Two of these plates, one 30 mm above the other, frame a small indoor robot car; 20,000 are needed a year. Positions are from the plate's centre, x across, y along. M3 standoffs join the plates at (±50.5, ±101) and (±57, 0), and 65 mm tyres, 26 wide, turn at (±67, ±59). On the lower plate stand four gearmotors, flanks at x 29.0 and 47.8, each clamped between tabs 12 long and 2.7 to 3.3 thick at y ±38.5; beside each, a 26 mm disc at x 21.8 to 24.3 dips 1.8 mm in at y ±59. Two M3 screws clamp each pair of tabs; the lower runs 2.45 mm above the plate, and its nut, 5.5 across flats, bears on the inner tab. The upper carries M3 fixings for a cell holder at (−33, 59) and (11, 59), a controller at (±24.1, −82), (19.1, −30) and (−8.9, −30), and a driver at (±18.5, 4 ± 18.5), a 20 mm snap-in switch at (0, 100) for panels up to 2.5 mm, and 3 N of load. Leads 1.3 mm thick pass through it: four at each of (±48, 0), one each at (17, 96) and (−41, 96), and two at (−46, −12.5). The wiring must stay visible.

The wiring must be seen, so the plate is clear acrylic, 3 mm thick, laser-cut. One shape with every hole serves both levels, which saves a second drawing and any mix-up.

The waist is 100 mm wide and stays 4 mm clear of the tyres; wings reach out to the side standoffs, and the full 150 mm width returns beyond the wheels as bumpers.

Each inner tab has a slot 3.5 mm wide, which takes the thickest sheet, and each outer tab an open notch in the edge. The web left between them is 18.6 mm wide and locates the 18.8 mm gearmotor between its tabs. A small relief beside each slot makes room for the lower nut's corners.

Crosses 22 mm long let the discs dip in and leave room for a light barrier. The switch cannot snap into 3 mm, so its hole is countersunk 0.8 mm from below, which leaves 2.2 mm.

The part in CadQuery (millimetres):

```python
"""Deck. The origin is at the middle of its underside; the car drives toward -y."""

import math

import cadquery as cq

SIDES = (1, -1)
M3_CLEAR = 3.4
BOX_T = 18.8
MOUNT_X = -20.5
AXLE_Y = 59
BOX_X = 38.4
WHEEL_ANGLES = {(1, -1): 5, (-1, -1): 20, (-1, 1): 50, (1, 1): 66}
DECK_L, DECK_W, DECK_T, WAIST_W, WING_L = 260, 150, 3, 100, 35
BUMPER_Y, BUMPER_TIP, BUMPER_KNEE, DECK_ROUND = 97, 1.5, (47, 121.6), 1
TAB_W = 12
TAB_PLAY = 0.2
SHEET_BAND = 0.3  # the acrylic's thickness strays so far either way; the slots for the inner tabs take it up
TAB_Y = AXLE_Y + MOUNT_X
INNER_TAB_X, OUTER_TAB_X = BOX_X - BOX_T / 2 - DECK_T / 2, BOX_X + BOX_T / 2 + DECK_T / 2
NUT_RELIEF_L, NUT_RELIEF_W = 4.6, 3  # room for the corners of the lower nut, which an open spanner holds from above
CORNER_POST, WING_POST_X = (50.5, 101), 57
ROUND_HOLE_Y, ROUND_HOLE_D = 100, 20
SWITCH_SINK = 0.8  # the rear hole is countersunk from below, as the switch snaps into 2.5 at most
CROSS_X, CROSS_L, CROSS_W, CROSS_ARM = 22, 22, 15.5, 7
BUMPER_SLOT_Y, BUMPER_SLOT_L, BUMPER_SLOT_W, SLANT_SLOT = 118.5, 62, 4, ((38, 117), (63, 103))
BUMPER_HOLES, BUMPER_HOLE_D = [(7, 126), (47, 118), (59, 111)], 3
WINDOW_Y, WINDOW_L, WINDOW_W, WINDOW_X, WINDOW_PITCH, FRONT_WINDOWS, REAR_WINDOWS = 96, 8.5, 4.5, 17, 8, 3, 4
WING_SLOT_X, WING_SLOT_L = 48, 16
AXLE_HOLES_X = (0, 11, 33)
LEAD_HOLE = (46, -12.5)
SPARE_HOLES = [(70, 7), (70, -7), (0, 3.5), (0, -3.5), LEAD_HOLE, (0, -78.5), (45.5, -86.5), (45.5, -92),
               (0, 26.5), (0, 33), (5.3, 37.5), (42.5, 56), (43, 87), (5, 86.5)]  # each also mirrored in x
CONTROLLER_AT = (26.7, -96)
CONTROLLER_HOLES = [(14, 2.6), (14, 50.8), (66, 7.6), (66, 35.6)]
DRIVER_AT = (0, 4)
DRIVER_HOLE_PITCH = 37
DRIVER_HOLES = [(a * DRIVER_HOLE_PITCH / 2, b * DRIVER_HOLE_PITCH / 2) for a in SIDES for b in SIDES]


def deck_outline():
    waist, half, tip = WAIST_W / 2, DECK_W / 2, BUMPER_Y + BUMPER_TIP
    knee_x, knee_y = BUMPER_KNEE
    # the bumper's ends run on tangent to its bow; (mid_x, mid_y) is halfway along such an end
    dx, dy = half - knee_x, knee_y - tip
    bow_slope = 2 * math.atan2(DECK_L / 2 - knee_y, knee_x)
    bulge = math.tan((math.atan2(dy, dx) - bow_slope) / 2) / 2
    mid_x, mid_y = (knee_x + half) / 2 + bulge * dy, (knee_y + tip) / 2 + bulge * dx
    side = [(half, BUMPER_Y), (waist, BUMPER_Y), (waist, WING_L / 2), (half, WING_L / 2),
            (half, -WING_L / 2), (waist, -WING_L / 2), (waist, -BUMPER_Y), (half, -BUMPER_Y), (half, -tip)]
    outline = cq.Workplane("XY").moveTo(-knee_x, knee_y)
    for s in SIDES:
        outline = (
            outline.threePointArc((0, s * DECK_L / 2), (s * knee_x, s * knee_y))
            .threePointArc((s * mid_x, s * mid_y), (s * half, s * tip))
            .polyline([(s * x, s * y) for x, y in side], includeCurrent=True)
            .threePointArc((s * mid_x, -s * mid_y), (s * knee_x, -s * knee_y))
        )
    return outline.close()


POSTS = [(a * CORNER_POST[0], b * CORNER_POST[1]) for a, b in WHEEL_ANGLES] + [(a * WING_POST_X, 0) for a in SIDES]
BOARD_SCREWS = [(CONTROLLER_AT[0] - y, CONTROLLER_AT[1] + x) for x, y in CONTROLLER_HOLES] + [(DRIVER_AT[0] + x, DRIVER_AT[1] + y) for x, y in DRIVER_HOLES]


def deck_blank():
    blank = (
        deck_outline().extrude(DECK_T)
        .edges("|Z")
        .filter(lambda e: min(abs(abs(e.Center().y) - y) for y in (BUMPER_Y, WING_L / 2)) < 0.01)
        .fillet(DECK_ROUND)
    )
    openings = [
        (2 * OUTER_TAB_X, 2 * TAB_Y, DECK_T + TAB_PLAY, TAB_W + TAB_PLAY),  # edge notches for the outer tabs
        # slots for the inner tabs; the web between slot and notch locates the gearbox
        (2 * INNER_TAB_X - SHEET_BAND, 2 * TAB_Y, DECK_T + SHEET_BAND + TAB_PLAY, TAB_W + TAB_PLAY),
        (2 * (INNER_TAB_X - NUT_RELIEF_W), 2 * TAB_Y, DECK_T, NUT_RELIEF_L),
        # crosses for the discs and their light barriers
        (2 * CROSS_X, 2 * AXLE_Y, CROSS_ARM, CROSS_L),
        (2 * CROSS_X, 2 * AXLE_Y, CROSS_W, CROSS_ARM),
    ]
    for pitch_x, pitch_y, width, length in openings:
        blank = (
            blank.pushPoints([(a * pitch_x / 2, b * pitch_y / 2) for a in SIDES for b in SIDES])
            .rect(width, length).cutBlind(DECK_T)
        )
    blank = (
        blank.pushPoints([(0, b * ROUND_HOLE_Y) for b in SIDES])
        .circle(ROUND_HOLE_D / 2).cutBlind(DECK_T)
        .pushPoints([(0, b * BUMPER_SLOT_Y) for b in SIDES])
        .slot2D(BUMPER_SLOT_L + BUMPER_SLOT_W, BUMPER_SLOT_W).cutBlind(DECK_T)
    )
    (x0, y0), (x1, y1) = SLANT_SLOT
    slant_l = math.hypot(x1 - x0, y1 - y0) + BUMPER_SLOT_W
    for a, b in WHEEL_ANGLES:
        slant = math.degrees(math.atan2(b * (y1 - y0), a * (x1 - x0)))
        blank = (
            blank.pushPoints([(a * (x0 + x1) / 2, b * (y0 + y1) / 2)])
            .slot2D(slant_l, BUMPER_SLOT_W, slant).cutBlind(DECK_T)
            .pushPoints([(a * x, b * y) for x, y in BUMPER_HOLES])
            .circle(BUMPER_HOLE_D / 2).cutBlind(DECK_T)
            .pushPoints([(a * (WINDOW_X + k * WINDOW_PITCH), b * WINDOW_Y) for k in range(REAR_WINDOWS if b > 0 else FRONT_WINDOWS)])
            .rect(WINDOW_W, WINDOW_L).cutBlind(DECK_T)
        )
    spare = SPARE_HOLES + [(x, b * AXLE_Y) for x in AXLE_HOLES_X for b in SIDES]
    return (
        blank.pushPoints([(a * CROSS_X, 0) for a in SIDES])
        .rect(WINDOW_W, WINDOW_L).cutBlind(DECK_T)
        .pushPoints([(a * WING_SLOT_X, 0) for a in SIDES])
        .rect(WINDOW_W, WING_SLOT_L).cutBlind(DECK_T)
        .pushPoints(sorted({(a * x, y) for x, y in spare for a in SIDES}) + POSTS + BOARD_SCREWS)
        .circle(M3_CLEAR / 2).cutBlind(DECK_T)
    )


switch_sink = cq.Solid.makeCone(ROUND_HOLE_D / 2 + SWITCH_SINK, ROUND_HOLE_D / 2, SWITCH_SINK, pnt=cq.Vector(0, ROUND_HOLE_Y, 0))

result = deck_blank().cut(cq.Workplane(obj=switch_sink))
```
